Two parallel rods guide a dispensing head that moves 50 mm up and down, several times a minute. The lower end of each sits in a 14.03 mm bore, 36 deep, flush with its underside; an M8 set screw presses on it from the side and an M6 screw comes up from below through an 8 mm plate. Measured from that end, two oil-filled sintered bushes of 14.04 mm bore lie between 116 and 164 mm with the head down, and between 66 and 114 with it up. The head weighs 43 N with its hoses and reaches 167 mm forward; bending of the rods may lower its tip by 0.25 mm at most. In a fault the pair sees 88 N m. That makes 120 rods a year.

Sintered bushes want a hard, ground surface, and shafting comes that way. I cut it from hardened, chromed 14 mm stock and machine only the ends.

The bushes fix the diameter, and it suffices. Each rod takes 43 x 167 / 2 = 3.6 N m over the 80 mm between seat and lower bush. With I = 1,886 mm⁴ it bends by 0.00075 rad, which lowers the tip by 0.12 mm. A 10 mm rod would allow 0.48. In the fault, 44 N m on 269 mm³ gives 163 MPa.

At 196 mm long, the rod fills both bushes with the head down and stands 32 mm above the upper one. The lower end has an M6 thread 14 deep, and the upper end a 1 mm chamfer that leads it into the bushes.

The model, in FreeCAD:

```python
"""Guide rod."""

import math
import FreeCAD as App
import Part
from FreeCAD import Vector

PITCH = 1  # M6
LEAD = 0.5  # lead-in chamfer
DRILL_RISE = 0.5 / math.tan(math.radians(59))  # a drill's point, for each millimetre of diameter
GUIDE_D = 14
GUIDE_L = 196


def drilled(d, depth):
    """A blind hole that ends in the drill's point."""
    profile = Part.makePolygon([
        Vector(0, 0, 0),
        Vector(d / 2, 0, 0),
        Vector(d / 2, 0, depth),
        Vector(0, 0, depth + d * DRILL_RISE),
        Vector(0, 0, 0),
    ])
    return Part.Face(profile).revolve(Vector(0, 0, 0), Vector(0, 0, 1), 360)


def tapped(d, depth, pitch):
    """A blind thread, drilled deeper for the tap's lead."""
    drill = drilled(d - pitch, depth + 2.5 * pitch)
    return drill.fuse(Part.makeCylinder(d / 2, depth))


guide = Part.makeCylinder(GUIDE_D / 2, GUIDE_L)  # ground shafting, g6
guide = guide.makeChamfer(LEAD, [e for e in guide.Edges if e.CenterOfMass.z < 0.01])
guide = guide.makeChamfer(1, [e for e in guide.Edges if e.CenterOfMass.z > GUIDE_L - 0.01])
guide = guide.cut(tapped(6, 14, PITCH)).removeSplitter()

result = guide
Part.show(result)
```
